A delivery robot's suspension rocker, a plate 20 mm thick, needs a quiet end stop in both directions. It swings on a pivot 65.6 mm from a fixed 16 mm steel shaft, which passes through a 38 mm hole in the plate and stands at the hole's centre at mid-swing. The part sits on that shaft between a shoulder and a shim 24.7 mm apart, with the plate midway between them; it must let the rocker swing between 4.5 and 6 degrees each way before contact, and then take about 1,500 N if the castor on the rocker hangs over an edge, indoors, 400 parts a year.

The stop has to be soft, since steel against the plate would clank at every deep hollow. Rubber hose already has the right form, so the part is simply cut to length and needs no mould.

The outside diameter sets the swing. At 26 mm it leaves (38 - 26)/2 = 6 mm all round in the hole, and 6 mm at 65.6 mm from the pivot is 5.2 degrees, inside the range asked for. With the 16 mm bore, that leaves a 5 mm wall to cushion the blow.

The length of 24.7 mm fills the space between shoulder and shim, so the sleeve cannot wander, and it stands 2.35 mm past the plate on each side. At 1,500 N the pressure over the shaft's width is 1,500/(20 x 16) = 4.7 MPa. How far the rubber gives under that is to be tested.

The model, in CadQuery:

```python
"""Stop sleeve. Drawn along z, at its distance from the robot's middle; the plate's middle lies at z = 160."""

import cadquery as cq

ROCKER_Y, ROCKER_T = 160, 20
ROCKER_IN, ROCKER_OUT = ROCKER_Y - ROCKER_T / 2, ROCKER_Y + ROCKER_T / 2
SHAFT_D = 16
BUSH_FLANGE_T = 3
SPOT_FACE, ROCKER_PLAY = (32, 0.8), 0.3  # at the pivot the plate is faced to size under the flanges of its bushes; this shaft has its shoulder and shim at the same places as the pivot's
BOSS_Y = (ROCKER_IN + SPOT_FACE[1], ROCKER_OUT - SPOT_FACE[1])
SHOULDER_Y = BOSS_Y[0] - BUSH_FLANGE_T - ROCKER_PLAY / 2
SHIM_Y = BOSS_Y[1] + BUSH_FLANGE_T + ROCKER_PLAY / 2
SLEEVE_D = 26

sleeve = (
    cq.Workplane("XY", origin=(0, 0, SHOULDER_Y))
    .circle(SLEEVE_D / 2)
    .circle(SHAFT_D / 2)
    .extrude(SHIM_Y - SHOULDER_Y)
)

result = sleeve
```
